- A recess in a cabinet's front that holds the air units and sockets, open for daily use.
- It enters an opening 262 wide and 592 high, and hangs from a flat frame welded round its mouth. A column stands 295 behind the mouth; leads need 80 of that.
- Positions from the opening's middle, x right and y up. M4 screws for the units: (-51, 37), (21, 37), (-112, 135), (-12, 135), (-51, 215), (1, 215).
- Six sockets in 22.5 holes: x = -90 and 5, at y = -265, -215 and -160. With their plugs they stand 72 off the back, and the leads bend beyond that.
- One M20 gland at (75, 255).
- Units and sockets weigh 1.3 kg. Condensate and splashes must run out. Only 24 V here.
- 200 a year.

I make the recess as one laser-cut blank of 2 mm DC01 with four sides folded up: 260 x 590 outside, so it slides into the opening with 1 mm at each side.

It is 170 deep. Inside, 168 mm less the 72 mm of socket and plug leaves 96 for the leads to turn before the mouth. Behind it 125 mm remain to the column, more than the leads ask.

Six holes of 5.4 take M4 clinch nuts, because 2 mm of sheet would hold fewer than three turns of thread. The sockets and the gland have plain round holes and bring their own nuts.

The corners stay open, which saves four welds; with only 24 V inside, the seams need not be tight. Water leaves by a 16 mm hole in the lower side, 25 from the mouth.

The model, in CadQuery:

```python
"""Air tray. Z = 0 behind its back."""

import cadquery as cq

CLINCH = {4: (5.4, 7.9, 2), 5: (6.4, 8.7, 2), 6: (8.7, 11, 4)}  # self-clinching nuts: hole, body, height
SHEET, BEND = 2, 2
TRAY = (260, 590, 170)
TRAY_DRAIN = (95, 25, 16)  # x, from the mouth, diameter
SOCKETS = [(x, z) for x in (-90, 5) for z in (-265, -215, -160)]
REGULATOR, AIR_VALVE, PRESSURE_SWITCH = (-15, 20), (-62, 135), (-25, 215)
AIR_PORT = (75, 255)
PANEL_HOLE = 22.5
CORD_THREAD = 20


def channel(width, length, depth):
    """A bent sheet channel along y: its outside lies on z = 0, its two sides rise to depth."""
    outside = (
        cq.Workplane("XY")
        .box(width, length, depth, centered=(True, True, False))
        .edges("|Y and <Z")
        .fillet(BEND + SHEET)
    )
    inside = (
        cq.Workplane("XY", origin=(0, 0, SHEET))
        .box(width - 2 * SHEET, length, depth, centered=(True, True, False))
        .edges("|Y and <Z")
        .fillet(BEND)
    )
    return outside.cut(inside)


def pan(width, length, depth):
    """A sheet pan with open corners: its outside lies on z = 0, its sides rise to depth."""
    turn = BEND + SHEET
    sides = channel(width, length - 2 * turn, depth)
    ends = channel(length, width - 2 * turn, depth).rotate((0, 0, 0), (0, 0, 1), 90)
    return sides.union(ends)


def unit_screws(at, spread):
    """The two screws of an air unit."""
    return [(at[0] + side * spread, at[1]) for side in (-1, 1)]


REGULATOR_EARS = unit_screws((0, 17), 36)  # above the line of its ports
REGULATOR_SCREWS = [(REGULATOR[0] + x, REGULATOR[1] + y) for x, y in REGULATOR_EARS]
VALVE_SCREWS, SWITCH_SCREWS = unit_screws(AIR_VALVE, 50), unit_screws(PRESSURE_SWITCH, 26)
AIR_SCREWS = REGULATOR_SCREWS + VALVE_SCREWS + SWITCH_SCREWS

floor = cq.Workplane("XY", origin=(0, 0, SHEET))
drain_side = cq.Workplane("XZ", origin=(0, -TRAY[1] / 2, 0))

result = (
    pan(*TRAY)
    .copyWorkplane(floor)
    .pushPoints(SOCKETS)
    .hole(PANEL_HOLE, SHEET)
    .copyWorkplane(floor)
    .pushPoints([AIR_PORT])
    .hole(CORD_THREAD + 0.5, SHEET)
    .copyWorkplane(floor)
    .pushPoints(AIR_SCREWS)
    .hole(CLINCH[4][0], SHEET)
    .copyWorkplane(drain_side)
    .pushPoints([(TRAY_DRAIN[0], TRAY[2] - TRAY_DRAIN[1])])
    .hole(TRAY_DRAIN[2], SHEET)
)
```
